- A nose for a toy robot's flat wooden face; purely for looks, with no load beyond a child's fingers.
- Datum: a 1.8 mm pilot hole in the 2.5 mm thick face.
- It is held by a 2.3 × 6 mm screw whose washer head is 5 mm across.
- Eyes, 18 mm across, are centred 13.3 mm to each side and 19.5 mm above.
- The mouth line runs 4.5 mm below at the sides and drops to 9.5 mm below in the middle 28 mm.
- It should match the wooden face. Yearly need: 20,000.

To match the face I cut the nose from the same kind of plywood, 2.5 mm thick, by laser; a piece this small fits into gaps between larger ones on the sheet.

The shape is a rounded triangle, point up, 8 mm wide at its base corners and 8.8 mm high before rounding. It reaches about 5 mm above the screw, well short of the eyes. The sides are shallow arcs and the corners have a 0.7 mm radius, so no sharp point meets a finger.

The 2.4 mm hole lets the screw turn freely here and bite in the face, which clamps the nose flat. About 2 mm of wood remains round the hole at its narrowest. The 6 mm screw passes 5 mm of wood, so its blunt end stands 1 mm proud inside the head.

The part in build123d (millimetres):

```python
"""Nose."""

from build123d import *

T = 2.5  # three-ply basswood
CLEAR_D = 2.4
NOSE_W = 8
NOSE_UP = 5.5
NOSE_DOWN = 2.8

left, right, tip = (-NOSE_W / 2, -NOSE_DOWN), (NOSE_W / 2, -NOSE_DOWN), (0, NOSE_UP)
with BuildPart() as nose:
    with BuildSketch() as sketch:
        with BuildLine():
            SagittaArc(left, tip, 0.9)
            SagittaArc(tip, right, 0.9)
            SagittaArc(right, left, 0.5)
        make_face()
        fillet(sketch.vertices(), 0.7)
        Circle(CLEAR_D / 2, mode=Mode.SUBTRACT)
    extrude(amount=T)

result = nose.part
```
